- Two of these stiffen a vacuum chamber's lid from front to rear, 65 mm to each side of its centre.
- Datum: lid centre, rim plane. The lid's 3 mm sheet has its inner face 270 mm out at the walls, up to 81 mm high. From there it slopes to 129 mm high at 195 mm out, and to 150 mm high at 110 mm out, then runs flat. Its folds have 6 mm inner radius.
- A flat frame, 25 mm wide, runs along the walls with its top 17 mm up.
- Heater carriers, 56 mm wide, lie 195 mm to front and rear with their tops 64 mm up. Each pushes this part up with at most 0.52 kN.
- Atmosphere on its share of the roof: 0.101 × 160 × 520 = 8.4 kN, 500,000 times.
- A product 200 mm long and 90 mm high stands below; the rim closes 3 mm above the table.
- Two heater leads pass 10 mm from the rear wall, 34 and 56 mm up, in grommets for 8 mm holes.
- Salt and damp.
- 1200 a year.

Between product and roof there is little height in the middle, but plenty near the walls. The rib is therefore an arch: 30 mm deep over the product, about 65 mm deep over the heaters, with a leg down each wall. A straight beam 30 mm deep would see 8400 × 520/8/(4 × 30²/6), over 900 MPa by itself. The arch passes the load through its deep shoulders into walls and frame.

The underside is 120 mm up in the middle, which clears the 90 mm product by about 30 mm. Its corners there have 30 mm radius, because bending peaks at an inside corner. At 64 mm it has a flat over each heater carrier and takes the heater's push directly.

The feet stand on the frame and stop 3 mm short of its inner edge, which leaves a land for the weld. The upper corners are rounded 9 mm to clear the lid's folds.

It is laser-cut from 4 mm stainless steel 304, with the two 8 mm lead holes, and needs no folding.

The model, in FreeCAD:

```python
"""Lid rib, drawn lying flat: x points to the lid's rear and y up from the rim plane; z = 0 is the middle of its thickness."""

import math

import FreeCAD as App
import Part
from FreeCAD import Vector

BAR_Y = 195
LID_D = 546
LID_T = 3  # with ribs and rim 80 MPa and 0.5 of sag under full vacuum
LID_PROFILE = ((0, 83), (77, 132), (163, 153))  # inset and height of eave, crease and crown
LID_BEND_R = 9
GROOVE_H = 12
WALL_Y = LID_D / 2 - LID_T
RIM_W = (18, 25)
RIM_T = 5
RIM_TOP = GROOVE_H + RIM_T
LID_RIB_T = 4
RIB_LAND = 3
RIB_FLARE = 14
LID_RIB_ARCH = (100, 120, 30)
RIB_WIRE_INSET = 10
RIB_WIRE_ZS = (56, 34)
RIB_WIRE_HOLE_D = 8
CARRIER = (470, 56, 20)
CARRIER_Z = 64


def profile(points):
    """A closed outline; a third number rounds that corner."""
    flat = [Vector(*p[:2]) for p in points]
    corners = []
    for point, before, corner, after in zip(points, flat[-1:] + flat[:-1], flat, flat[1:] + flat[:1]):
        if len(point) == 2:
            corners.append([corner])
            continue
        radius = point[2]
        back = (before - corner).normalize()
        ahead = (after - corner).normalize()
        angle = back.getAngle(ahead) / 2
        setback = radius / math.tan(angle)
        middle = corner + (back + ahead).normalize() * (radius / math.sin(angle) - radius)
        corners.append([corner + back * setback, middle, corner + ahead * setback])
    edges = []
    for corner, after in zip(corners, corners[1:] + corners[:1]):
        if len(corner) == 3:
            edges.append(Part.Arc(*corner).toShape())
        edges.append(Part.LineSegment(corner[-1], after[0]).toShape())
    return Part.Face(Part.Wire(edges))


def symmetric(half):
    """Half an outline, continued by its mirror image."""
    return half + [(-p[0], *p[1:]) for p in half[::-1]]


def beside(points, distance):
    """The polyline that runs at a distance to the left of points."""
    points = [Vector(*p) for p in points]
    normals = [Vector(a.y - b.y, b.x - a.x).normalize() for a, b in zip(points, points[1:])]
    offset = [p + (a + b) * (distance / (1 + a.dot(b))) for p, a, b in zip(points, normals[:1] + normals, normals + normals[-1:])]
    return [(p.x, p.y) for p in offset]


def lid_section(wall, below=0):
    """Inset and height of rim, eave, crease and crown, that far under the lid's outside."""
    return beside([(0, -below), *LID_PROFILE], -wall)


def lid_rib(span, rim, haunch):
    """Half a rib's outline across that span of the lid: down from its haunch to the rim bar, then up the wall and along the roof."""
    wall, (_, *roof) = span / 2 - LID_T, lid_section(LID_T)
    toe = wall - rim + RIB_LAND
    return [(toe - RIB_FLARE, CARRIER_Z, haunch), (toe, RIM_TOP), (wall, RIM_TOP), *((span / 2 - inset, z, LID_BEND_R) for inset, z in roof)]


half = [LID_RIB_ARCH, (BAR_Y - CARRIER[1] / 2 - 5, CARRIER_Z, 5), *lid_rib(LID_D, RIM_W[1], 8)]
part = profile(symmetric(half)).extrude(Vector(0, 0, LID_RIB_T))
part.translate(Vector(0, 0, -LID_RIB_T / 2))
holes = [Part.makeCylinder(RIB_WIRE_HOLE_D / 2, 2 * LID_RIB_T, Vector(WALL_Y - RIB_WIRE_INSET, z, -LID_RIB_T)) for z in RIB_WIRE_ZS]

result = part.cut(holes)
Part.show(result)
```
